An encoder reads the output angle of a robot joint from a small magnet, which a thin rod turns through the hollow motor shaft. Design the piece that fixes magnet to rod. Measure from the encoder board's near face, along the joint axis.

- Magnet: a disc 6 mm across and 2.5 mm thick, magnetised across. Its face must lie at 2.2 mm.
- Rod: 3 mm diameter, stainless, ending at 4.7 mm.
- Motor shaft: its end lies at 9.5 mm and turns at up to 1,900 rpm. It must not touch the piece.
- Surrounding brake: 16 mm bore.
- Magnet and rod must share one axis, and the magnet's field must not be diverted.
- Torque is negligible. The space is dry and free of grease.
- Annual need: 8.

Steel would draw the field away from the sensor, so the cup is aluminium. It is turned 8 mm in diameter and 6.5 mm long, with both bores cut in the same set-up, which puts the bores on one axis.

The magnet's seat is 6.1 mm across and 2.5 mm deep, so the magnet ends flush with the rim. The rod's bore is 3.1 mm and gives 4 mm of grip. That 0.05 mm all round is room for adhesive, which is enough where there is almost no torque. At worst the two gaps let magnet and rod sit 0.1 mm off each other's axis, and the cup can lean by 0.1 mm over its 4 mm of grip, which adds 0.06 mm at the magnet's face: 0.16 mm in all. Magnetic angle sensors commonly allow about 0.25 mm between magnet and chip, so 0.09 mm is left for the chip's own offset from the rod.

The length is a compromise. More grip on the rod would be welcome, but the cup already ends at 8.7 mm, only 0.8 mm short of the spinning motor shaft. At 8 mm across it stands 4 mm clear of the brake's bore all round.

The part in CadQuery (millimetres):

```python
"""Magnet cup. z = 0 is its end toward the motor shaft, 8.7 mm from the encoder board's near face; z runs toward the board."""

import cadquery as cq

ROD_D = 3
MAGNET = (6, 2.5)
MAGNET_CUP = (8, 6.5)

cup = (
    cq.Workplane("XY")
    .circle(MAGNET_CUP[0] / 2)
    .extrude(MAGNET_CUP[1])
    .faces("<Z")
    .edges()
    .chamfer(0.3)
    .faces(">Z")
    .workplane()
    .cboreHole(ROD_D + 0.1, MAGNET[0] + 0.1, MAGNET[1])
)

result = cup
```
